Background: one roller of a rice sheeter is driven by a gear on its shaft, which stays on when the roller is taken out for washing.

Requirements:
- Mesh with a hardened 420 stainless gear of 45 teeth, module 1.5, 20° pressure angle, 8 mm wide. The centres are 72.75 mm apart.
- Fit a 12 mm shaft with two flats 8 mm apart. The flats begin at a shoulder, and a retaining clip sits 8.2 mm beyond it.
- Carry 6 N·m at the driving gear, at up to 40 rpm.
- Run wet, with rice starch and no grease, and slip on to the shaft by hand at assembly.
- 500 a year.

The centre distance settles the teeth: 2 × 72.75/1.5 = 97, less the partner's 45, leaves 52. The pitch diameter is 78 mm.

Two soft stainless gears running without grease would gall. The partner is hardened 420, so this one can be plain 303, which resists the wet and is easy to hob. At the peak the teeth carry 6/0.03375 = 178 N. Over an 8 mm face that is 178/(8 × 1.5 × 0.41) = 36 MPa at the root, so hardening is not needed for strength.

The blank is a flat disc with no hub, 8 mm thick, which leaves 0.2 mm under the clip. The bore is a milled opening of 12.1 × 8.1 mm with rounded corners. Its 0.1 mm of clearance lets the gear slide on by hand, and the flats drive it without a key. The teeth are thinned by 0.15 mm for backlash, so a film of starch does not bind them.

CAD program (CadQuery, mm):

```python
"""Gear A."""

import math
import cadquery as cq

GEAR_FACE = 8
MODULE = 1.5
FLATS = 8
SHAFT = 12
TEETH_A = 52


def polar(centre, radius, degrees):
    return centre[0] + radius * math.cos(math.radians(degrees)), centre[1] + radius * math.sin(math.radians(degrees))


def toothed(module, teeth, backlash=0.0):
    """Outline of a 20 degree spur gear, with a tooth on +u."""
    pitch = module * teeth / 2
    base, tip, root = pitch * math.cos(math.radians(20)), pitch + module, pitch - 1.25 * module
    involute = lambda r: math.sqrt(max(r * r / base**2 - 1, 0)) - math.acos(min(base / r, 1))
    half = lambda r: math.degrees((math.pi * module / 2 - backlash) / (2 * pitch) + involute(pitch) - involute(r))
    at = lambda r, angle: polar((0, 0), r, angle)
    profile = cq.Workplane("XY").moveTo(*at(root, -half(root)))
    for k in range(teeth):
        middle, following = 360 * k / teeth, 360 * (k + 1) / teeth
        profile = (
            profile.threePointArc(at(pitch, middle - half(pitch)), at(tip, middle - half(tip)))
            .lineTo(*at(tip, middle + half(tip)))
            .threePointArc(at(pitch, middle + half(pitch)), at(root, middle + half(root)))
        )
        if k < teeth - 1:
            profile = profile.lineTo(*at(root, following - half(root)))
    return profile.close()


GEAR_BACKLASH, GEAR_BORE = 0.15, (SHAFT + 0.1, FLATS + 0.1, 1.75)

w, h, r = GEAR_BORE
bore = cq.Workplane("XY").rect(w, h).extrude(GEAR_FACE).edges("|Z").fillet(r)

result = toothed(MODULE, TEETH_A, GEAR_BACKLASH).extrude(GEAR_FACE).cut(bore)
```
